- This is one half of an elbow lock in an arm prosthesis. It is fixed to the upper arm, and a bolt in the forearm drops into it.
- Datum: the elbow axle, which runs in a bush 12 mm outside and 8 mm long.
- Bolt tongue: 7.4 mm wide along the axle, 2.3 mm thick at its tip, each flank tapered 5°. It moves on a line 6 mm to the rear side of the axle, and its tip stops 28.6 mm out.
- Eleven places, 11° apart, starting with the arm straight.
- Upper-arm hub: a flat face 30.5 mm from the axle, with two M5 screws 17.5 mm either side of centre. Sensor leads leave a 12 mm bore between them.
- An M6 screw from the front, 22 mm toward the shoulder, holds the shell.
- Shell room: 32.5 mm radius.
- Must hold 32 N m. Yearly need: 200.

The tongue bears about 30 mm from the axle, so 32 N m becomes 1,070 N on one flank. At 11° steps only about 3.2 mm of metal is left between notches. Over 8 mm of thickness that shears at about 42 MPa, but the flank also takes some 50 MPa of contact under that load, and rubs at every locking. I use 42CrMo4, toughened to 34 HRC and zinc plated.

One milling set-up, in plate bought already toughened, makes outline, holes and notches and finishes the bore, so the notches keep their places to it. Grinding the bore afterwards would take a second clamping and lose that. Each notch copies the tongue's taper with 0.05 mm of play a side and ends in a round floor that spares the corner.

The rim stands at 32 mm, just inside the shell. A curved window, 10 mm wide, takes out about 22 g and still leaves 5.5 mm of steel under the notches. Two 10 mm holes save more. A slot in the tail lets the leads out of the hub between the two M5 threads.

The model, in build123d:

```python
"""Lock sector. The axle runs along z through the origin; x points to the shoulder, y to the front."""

import math
from build123d import *

TAP = {1.6: (0.35, 1.25), 2: (0.4, 1.6), 2.5: (0.45, 2.05), 3: (0.5, 2.5), 4: (0.7, 3.3), 5: (0.8, 4.2), 6: (1, 5)}  # ISO coarse: pitch, tap drill
HUB_T = 8
HUB_FACE = 38.5
SECTOR_R, SECTOR_T, SECTOR_LOW = 32, 8, 22
NOTCHES, NOTCH_STEP, NOTCH_PLAY, LOCK_DROP = 11, 11, 0.05, 6  # the bolt's line runs so far to the rear of the axle
SECTOR_SCREW_Z, SECTOR_WINDOW = 17.5, (17.5, 10, -5, 85)  # window: radius, width, from and to angle
SECTOR_HOLES = [(14, -9), (14, 9)]
SECTOR_HOLE_D = 10
FRONT_SCREW_X, CABLE_NOTCH = 22, (10, 5)
AXLE_SEAT = 12
TONGUE_L = 8.6
TONGUE_T = 2.3
TONGUE_TIP = 28.6
TONGUE_TAPER = 5


def sin(degrees):
    return math.sin(math.radians(degrees))


def cos(degrees):
    return math.cos(math.radians(degrees))


def tan(degrees):
    return math.tan(math.radians(degrees))


def facing(at, way, across=None):
    """A place whose z points along way."""
    return Plane(origin=at, x_dir=across, z_dir=way).location


def pinned(radius, angle):
    """(x, y) of a point at that angle from -x toward +y."""
    return -radius * cos(angle), radius * sin(angle)


def turned(*profile):
    """A solid about z from its half section, (radius, z)."""
    with BuildPart() as piece:
        with BuildSketch(Plane.XZ):
            with BuildLine():
                Polyline(*profile, close=True)
            make_face()
        revolve(axis=Axis.Z)
    return piece.part


def outline(*corners):
    """A face through corners, in either sense."""
    face = Face(Wire.make_polygon(corners))
    return face if face.normal_at().Z > 0 else -face


def cut(tool, *places):
    """Takes the tool out of the piece under way, at each place."""
    add([place * tool for place in places or [Location()]], mode=Mode.SUBTRACT)


def tap_drill_depth(d, depth):
    return round(depth + 2 * TAP[d][0], 1)


def tapped(d, depth):
    """A blind tapped hole with the rest of its tap drill."""
    r, core, end = d / 2, TAP[d][1] / 2, tap_drill_depth(d, depth)
    return turned((0, 0), (r, 0), (r, -depth), (core, -depth), (core, -end), (0, -end - 0.6 * core))


def tongue_outline(play=0.0):
    """From its tip along +y."""
    tip, root = TONGUE_T / 2 + play, TONGUE_T / 2 + play + TONGUE_L * tan(TONGUE_TAPER)
    return outline((-tip, 0), (tip, 0), (root, TONGUE_L), (-root, TONGUE_L))


SECTOR_TAIL = HUB_FACE - HUB_T
SECTOR_SCREW_DEEP = 9.6
FRONT_SCREW_DEEP = 7.6


def sector_outline():
    """In the side view, about the axle."""
    low = pinned(SECTOR_R, -2 * NOTCH_STEP)
    with BuildSketch() as side:
        with BuildLine():
            ThreePointArc(low, pinned(SECTOR_R, 45), (0, SECTOR_R))
            Polyline((0, SECTOR_R), (SECTOR_TAIL, SECTOR_R), (SECTOR_TAIL, -SECTOR_LOW), (0, -SECTOR_LOW), low)
        make_face()
        with Locations((SECTOR_TAIL, 0)):  # the leads leave the hub's bore here
            SlotCenterToCenter(2 * CABLE_NOTCH[1], CABLE_NOTCH[0], mode=Mode.SUBTRACT)
        r, wide, first, last = SECTOR_WINDOW
        SlotArc(Edge.make_circle(r, start_angle=180 - last, end_angle=180 - first), wide, mode=Mode.SUBTRACT)
    return side.sketch.face()


with BuildPart() as sector:
    extrude(sector_outline(), amount=SECTOR_T, dir=(0, 0, 1))
    with BuildSketch():
        Circle(AXLE_SEAT / 2)
        with Locations(*SECTOR_HOLES):
            Circle(SECTOR_HOLE_D / 2)
        with Locations(*[Rot(0, 0, -k * NOTCH_STEP) * Pos(-TONGUE_TIP, -LOCK_DROP) * Rot(0, 0, 90) for k in range(NOTCHES)]):
            add(tongue_outline(NOTCH_PLAY))
            Circle(TONGUE_T / 2 + NOTCH_PLAY)
    extrude(amount=SECTOR_T, mode=Mode.SUBTRACT)
    cut(tapped(5, SECTOR_SCREW_DEEP), *[facing((SECTOR_TAIL, side * SECTOR_SCREW_Z, SECTOR_T / 2), (1, 0, 0)) for side in (-1, 1)])
    cut(tapped(6, FRONT_SCREW_DEEP), facing((FRONT_SCREW_X, SECTOR_R, SECTOR_T / 2), (0, 1, 0)))

result = sector.part
```
